- Three motor leads lie side by side on top of each arm of a quadcopter. They need protection from grass, knocks and the propeller's wash.
- Leads: 2 mm across, 2.4 mm apart, centres 1.3 mm above the arm.
- The arm's top is flat and 10.5 mm wide.
- Measured along the arm from the motor's axis, the turning motor ends at 16.75 mm and a clamp plate begins at 106 mm. The leads must bend freely near both.
- Two bands of adhesive cloth tape, 6 mm wide, go round the arm and the cover and hold it on. The cover must come off with a knife when an arm is changed.
- Dry weather, -10 to 40 °C; no load but handling. Low mass matters.
- 20,000 a year, four to a craft.

The section is the same all along the leads, so the cover can be a plain PVC profile sawn to length, with no tool for each piece. It is a channel, open below, that drops over leads already in place.

The three leads take 6.8 mm of width and 2.3 mm of height. The channel is 7.8 mm wide and 2.6 mm high inside, which leaves 0.5 mm at each side and 0.3 mm above. Walls of 0.8 mm make it 9.4 × 3.4 mm outside, so it stays 0.55 mm within the arm's edges. Bevelled upper corners leave no sharp edge to catch grass or cut a tape wound round it.

At 78 mm long, it can start 19 mm from the motor's axis. That clears the turning bell by 2 mm and leaves 9 mm before the clamp plate, where the leads rise to the board.

The part in OpenSCAD (millimetres):

```openscad
// Lead cover. x = 0 is its end near the clamp plate, 97 mm from the motor's axis, and x runs toward the motor; z = 0 is the arm's top.
// COVER_FROM and COVER_TO are counted from the motor's axis, negative toward the clamp plate.

$fn = 96;

COVER_FROM = -97;
COVER_TO = -19;
COVER_W = 9.4;
COVER_H = 3.4;
COVER_WALL = 0.8;

// A channel, open below: (y, z) corners.
module cover_section() {
    w = COVER_W / 2;
    h = COVER_H;
    t = COVER_WALL;
    polygon([
        [w - t - 0.4, h - t], [w - t, h - t - 0.4], [w - t, 0],
        [w, 0], [w, h - t], [w - t, h],
        [-(w - t), h], [-w, h - t], [-w, 0],
        [-(w - t), 0], [-(w - t), h - t - 0.4], [-(w - t - 0.4), h - t]
    ]);
}

rotate([90, 0, 90])
    linear_extrude(height = COVER_TO - COVER_FROM)
        cover_section();
```
